- Six a year are needed, one in each satellite.
- Job: rear skin of a flat solar panel fixed to the satellite's front wall. It is bonded to a 7 mm honeycomb core of 400 x 424 mm; a matching skin closes the front.
- Datum: panel centre, x along the 400 mm side.
- Mounting: four M4 screws at (±30, ±70), each tightened to 3.2 kN. They squeeze this skin between a 14 mm spacer outside and a 10 mm insert in the core, whose edge has a 0.3 mm chamfer.
- Wires of 1 mm pass through at y = ±167: x = -191.5, 101.5, 141.5, 188.5; at y = ±83.5: x = -150.5, 142.5; at y = 0: x = ±35.5, ±164.5. They are potted.
- A terminal block of 30 x 18 mm is glued to the free side, its centre at (-90, -42) as seen from the front.
- Vacuum and strong sunlight on the front; low mass matters.

In a sandwich the skins give the bending stiffness, so this one can be very thin. Two sheets of 0.5 mm on the 7 mm core are as stiff as a solid sheet of 5.5 mm, at a fifth of its metal. The skin weighs 400 x 424 x 0.5 mm x 2.7 g/cm³ = 0.23 kg.

The clamped spots need a check. The insert bears on a ring from 4.5 to 9.4 mm across, 53 mm², so 3.2 kN presses with 60 MPa. 6061-T6 yields at about 276.

A plain core would give the air in its cells no way out: all 20 holes of this skin are filled. In vacuum that air would press the skins apart with 0.1 MPa, or 17 kN over the whole panel, and could peel them off from any flaw in the bond. So the core's designer is asked for honeycomb with perforated cell walls, in the same size. The air then passes from cell to cell and out at the panel's four edges, which stay open: no tape or filler goes on them.

The outline and all 20 holes are cut by laser in one go, without tooling. The four screw holes are 4.5 mm. The 16 wire holes are 2 mm, which leaves 0.5 mm round each wire for potting, so the edge of the metal doesn't touch the insulation. The free side is painted, but masked under the four spacers and the terminal block: paint creeps under a tight screw, and glue on paint holds no better than the paint does. The other side stays bare for the bond.

The part in build123d (millimetres):

```python
"""Body panel back."""

from build123d import *

CLEAR = {2: 2.4, 3: 3.4, 4: 4.5, 5: 5.5, 6: 6.6}
POTTING = 0.1
PANEL_L = 400
PANEL_H = 424
PANEL_SKIN = 0.5
BODY_PANEL_SCREWS = [(x, y) for x in (-30, 30) for y in (-70, 70)]  # near the middle, so that the panel's growth in the Sun doesn't make them slip
CELL_W = 40
CELL_PITCH = 41
ROW_PITCH = 83.5
TAB_B = 7
FEED_D = 2
CIRCUITS = [[(-188, 2 * s, 7), (145, 2 * s, 1), (-147, s, 7), (start, 0, 3)] for s, start in ((1, -161), (-1, 39))]
STRINGS = CIRCUITS[0] + CIRCUITS[1]
FITTING_SHANK = 24
SNUBBER_X = -181
SNUBBER_Y = 102
SNUBBER_SHANK = 6
SIDES = (1, -1)  # right, left
SNUBBER_SPOTS = [(SNUBBER_X, s * SNUBBER_Y) for s in SIDES]


def string_ends(start, row, cells):
    return (start - TAB_B / 2, row * ROW_PITCH), (start + (cells - 1) * CELL_PITCH + CELL_W + TAB_B / 2, row * ROW_PITCH)


FEED_SPOTS = [spot for string in STRINGS for spot in string_ends(*string)]
FITTING_CUTS = [(FITTING_SHANK + POTTING, [(0, 0)]), (SNUBBER_SHANK + POTTING, SNUBBER_SPOTS), (FEED_D, FEED_SPOTS)]


def perforated(outline, thickness, cuts):
    """A sheet that hangs below z = 0, with holes given as (diameter or outline, spots)."""
    with BuildPart() as sheet:
        with BuildSketch():
            add(outline)
            for d, spots in cuts:
                if spots:
                    with Locations(*spots):
                        add(d if isinstance(d, Sketch) else Face(Wire.make_circle(d / 2)), mode=Mode.SUBTRACT)
        extrude(amount=-thickness)
    return sheet.part


screws = BODY_PANEL_SCREWS
cuts = FITTING_CUTS[2:]

result = perforated(Face.make_rect(PANEL_L, PANEL_H), PANEL_SKIN, [(CLEAR[4], screws), *cuts])
```
